Two hinges of a wearable arm each need a stub pin, and one design should serve both. The pin stands in a 12 mm bore through an aluminium wall at least 9 mm thick. The wearer's arm is on the other side, so nothing may come through.

Measured outward from the wall's face: a ball bearing, bore 12 and 8 wide, begins at 1 and must not rub on the wall. A circlip, DIN 471 12 x 1, holds it on. At one of the hinges a 6 x 2.5 mm magnet sits on the pin's axis, and the underside of the sensor's board is 14 from the wall; keep the magnet 2 to 3 mm from the board.

Worst load 400 N radial at the bearing and 85 N along the axis. The pin turns with the wall. Four a year.

A plain turned part: 303 stainless cuts cleanly, needs no plating on the bearing seat, and hardly draws the magnet's field aside.

The inner end is 8 mm long in the 9 mm wall, so it stays short of the arm. It is 0.04 over the bore and is pressed in, which needs no screw in such a short wall. A collar, 16 mm across and 1 thick, stops the pin at the wall's face and bears on the bearing's inner ring only.

The 12 mm journal follows from the bearing, and strength does not press: 400 N at 5 mm from the wall is 2 N m, or 12 MPa. After the bearing comes the circlip's groove, 11.5 x 1.1, with 1.2 mm of shoulder outside it. That puts the end at 11.3, and a pocket 2.5 deep sets the magnet flush there, 2.7 from the board. The pin without a magnet keeps the empty pocket, so there is one part to stock.

The model, in build123d:

```python
"""Pivot pin."""

import math
from typing import NamedTuple
from build123d import *

class Bearing(NamedTuple):
    code: str
    bore: float
    outside: float
    width: float

    @property
    def seat(self):
        """The housing's bore, N7."""
        return self.outside - (0.01 if self.outside < 20 else 0.02)


CIRCLIP_GROOVE, CIRCLIP_SLOT, CIRCLIP_EDGE = 11.5, 1.1, 1.2  # circlip DIN 471 12 x 1
PRESS = 0.04
B6001 = Bearing("6001", 12, 28, 8)
MAGNET_T = 2.5
MAGNET_SEAT = 6.1
PIVOT_COLLAR = 1
PIVOT_PILOT = 8


def outline(plane, corners):
    """A sketch through corners (u, v), or (u, v, radius) where rounded."""
    arcs = []
    for before, corner, after in zip(corners[-1:] + corners[:-1], corners, corners[1:] + corners[:1]):
        p, radius = Vector(corner[:2]), sum(corner[2:])
        a, b = (Vector(before[:2]) - p).normalized(), (Vector(after[:2]) - p).normalized()
        half = math.radians(a.get_angle(b)) / 2
        reach = radius / math.tan(half)
        arcs.append((p + a * reach, p + (a + b).normalized() * (radius / math.sin(half) - radius), p + b * reach))
    with BuildSketch(plane) as sketch:
        with BuildLine():
            for (start, middle, end), following in zip(arcs, arcs[1:] + arcs[:1]):
                if start != end:
                    ThreePointArc(start, middle, end)
                if end != following[0]:
                    Line(end, following[0])
        make_face()
    return sketch.sketch


def chamfered(*corners):
    """A turned section as (radius, z) points, from corners (diameter, z), or (diameter, z, chamfer)."""
    points = [Vector(c[0] / 2, c[1]) for c in corners]
    section = []
    for k, (p, corner) in enumerate(zip(points, corners)):
        ends = [p + (q - p).normalized() * corner[2] for q in (points[k - 1], points[(k + 1) % len(points)])] if corner[2:] else [p]
        section += [(round(e.X, 4), round(e.Y, 4)) for e in ends]
    return section


def turn(section, mode=Mode.ADD):
    revolve(outline(Plane.XZ, section), Axis.Z, mode=mode)


JOURNAL = B6001.width + CIRCLIP_SLOT + CIRCLIP_EDGE


def journal(collar):
    """From a collar out: bearing seat, circlip groove and magnet pocket."""
    d, groove, end = B6001.bore, collar + B6001.width, collar + JOURNAL
    return ((16, collar), (d, collar), (d, groove), (CIRCLIP_GROOVE, groove), (CIRCLIP_GROOVE, groove + CIRCLIP_SLOT), (d, groove + CIRCLIP_SLOT), (d, end, 0.3),
            (MAGNET_SEAT, end), (MAGNET_SEAT, end - MAGNET_T), (0, end - MAGNET_T))


PIVOT_SECTION = chamfered((0, -PIVOT_PILOT), (B6001.bore + PRESS, -PIVOT_PILOT, 0.5), (B6001.bore + PRESS, 0), (16, 0), *journal(PIVOT_COLLAR))

with BuildPart() as pin:
    turn(PIVOT_SECTION)

result = pin.part
```
